All the current of a small drone passes through two spring contacts between its circuit board and a slide-in battery. Please design the spring: 60,000 a year, two per aircraft.

The board is 0.8 mm thick. For each spring it has two plated holes of 1.2 mm, 2.5 mm apart, and a solder pad on its underside just ahead of them. The battery's contact plate comes to rest 1.35 mm below that underside. The plate is 3.6 mm wide, and its flat reaches from 5.6 to 10.85 mm ahead of the hole line. The pack slides in forwards, from the holes' side, and leaves the same way back, several times a lesson.

Contact force should be at least 1 N. Current is 2.2 A in flight, 5.6 A at full power and about twice that for an instant at start. Crashes must not tear the spring off the board.

The spring has to bend, carry current and take solder, so I stamp it from hard phosphor bronze strip, 0.2 mm thick and 3.4 mm wide, with gold over nickel.

It trails forwards from its root. The incoming pack meets a gentle slope, 8.7 degrees once pressed, and lifts it, where a leaf facing the other way would be jabbed on its end. The toe turns up 25 degrees, so it cannot dig in on the way out.

The lever from root to contact is 7.6 mm. Pressed up 0.7 mm from its free shape, the leaf gives 3 × 110,000 × 0.00227 × 0.7 / 7.6³ = 1.2 N. The stress at the root is 6 × 1.2 × 7.6 / (3.4 × 0.2²) = 400 MPa, which is why the strip must be hard. The shape is drawn as it stands when pressed.

A flat foot 2.1 mm long is soldered to the pad. Behind it two pins, 0.9 mm wide, go through the board and stop the heel from peeling off.

CAD program (build123d, mm):

```python
"""Contact leaf."""

import math
from functools import cache
from build123d import *

PACK_WALL = 0.6
CELL = (20, 30, 7)
TAPE, SWELL = (16, 22, 0.1), 0.6                        # under the cell, and the room above it
PACK_FLOOR = 2.9
PACK_Z = (PACK_FLOOR, PACK_FLOOR + 2 * PACK_WALL + TAPE[2] + CELL[2] + SWELL)
TERMINAL_T = 0.25
LEAF_W = 3.4
LEAF_T = 0.2
LEAF_BEND = 0.6
LEAF_PIN = 0.9
LEAF_FOOT, LEAF_SLOPE, LEAF_TOE, LEAF_TIP = 2.1, 8.7, 25, 0.5
BOARD_T = 0.8
BOARD_Z = 13.4


def strip(start, heading, steps, thickness, radius):
    """The outline of a bent strip from its middle line; steps: (straight length, degrees turned after it)."""
    at, way, left, right = Vector(*start), Vector(1, 0).rotate(Axis.Z, heading), [], []
    across = lambda d: Vector(-d.Y, d.X) * thickness / 2
    for length, turn in steps:
        for side, edges in ((1, left), (-1, right)):
            edges.append(Edge.make_line(at + across(way) * side, at + way * length + across(way) * side))
        at += way * length
        if turn:
            centre = at + Vector(-way.Y, way.X) * math.copysign(radius + thickness / 2, turn)
            for side, edges in ((1, left), (-1, right)):
                edges.append(Edge.make_three_point_arc(*(centre + (at + across(way) * side - centre).rotate(Axis.Z, turn * f) for f in (0, 0.5, 1))))
            at, way = centre + (at - centre).rotate(Axis.Z, turn), way.rotate(Axis.Z, turn)
    return Face(Wire([*left, Edge.make_line(left[-1] @ 1, right[-1] @ 1), *right, Edge.make_line(right[0] @ 0, left[0] @ 0)]))


LEAF_STAND = BOARD_T + 0.3      # the pins, above the board's underside
LEAF_HEEL = LEAF_BEND + LEAF_T / 2
LEAF_RUN = (BOARD_Z - PACK_Z[1] - TERMINAL_T - LEAF_T - 2 * LEAF_HEEL * (1 - math.cos(math.radians(LEAF_SLOPE)))) / math.sin(math.radians(LEAF_SLOPE))
LEAF_STEPS = [(LEAF_STAND - LEAF_BEND, 90), (LEAF_FOOT, -LEAF_SLOPE), (LEAF_RUN, LEAF_SLOPE + LEAF_TOE), (LEAF_TIP, 0)]


@cache
def make_contact_leaf():
    """Its flat foot is soldered under the flight board (z = 0), and two pins through the board locate it and hold its heel; it trails forward (+y) and presses on a battery terminal with 1.2 N.
    y = 0 is the middle of the pins' thickness; it lies 0.2 behind the hole line, which gives the heel's bend room in the holes."""
    with BuildPart() as leaf:
        with BuildSketch(Plane.YZ):
            add(strip((0, LEAF_STAND), -90, LEAF_STEPS, LEAF_T, LEAF_BEND))
        extrude(amount=LEAF_W / 2, both=True, dir=(1, 0, 0))
        Box(LEAF_W - 2 * LEAF_PIN, 2 * (LEAF_HEEL + LEAF_T), 4, mode=Mode.SUBTRACT)
    return leaf.part


result = make_contact_leaf()
```
